- Stiffens the push rod that turns a figure's head.
- The rod is M10 threaded bar, 474 mm long, and runs through this part.
- Ball joints at both ends, 528 mm apart between centres. Each joint's shank reaches 43 mm from its ball and is locked by a nut 5 mm thick.
- A second nut of the same thickness bears on each end of this part.
- The link's length must stay adjustable by 3 mm at each end.
- Load: up to 1.09 kN, push and pull, as the head swings.
- Damp, out of direct rain.
- 12 a year.

M10 bar has a core of about 8.2 mm. Over 528 mm it buckles near 1.6 kN, only one and a half times the load, and any bend in the bar eats into that. A tube round it is the simplest cure.

I take 16 x 2.5 mild steel tube. Its 11 mm bore slides over the thread with 0.5 mm to spare all round, and its second moment of 2,500 mm⁴ is more than ten times the bar's. The 2.5 mm wall also gives the nuts a proper ring to press on.

For the length, each end gives up 43 mm of shank, two nuts of 5 mm and 6 mm of free thread for setting: 528 − 2 × 59 = 410 mm. The tube is sawn square and zinc plated, and needs no other work.

CAD program (CadQuery, mm):

```python
"""Turn link tube."""

import math
import cadquery as cq

TURN_X = 1550
MOTOR_X, MOTOR_Y = 2110, -20
LINK_SETTING = 6  # this much of the rod's thread is free at each end to set its length
THIN_NUT = 5
w, wall = 16, 2.5
reach = 43
crank, lever = 69, 200

distance, height = math.hypot(MOTOR_X - TURN_X, MOTOR_Y), math.sqrt(lever ** 2 - crank ** 2)
rod = math.sqrt(distance ** 2 - height ** 2)
length = round(rod - 2 * (reach + 2 * THIN_NUT + LINK_SETTING))

result = cq.Workplane("XY").circle(w / 2).circle(w / 2 - wall).extrude(length)
```
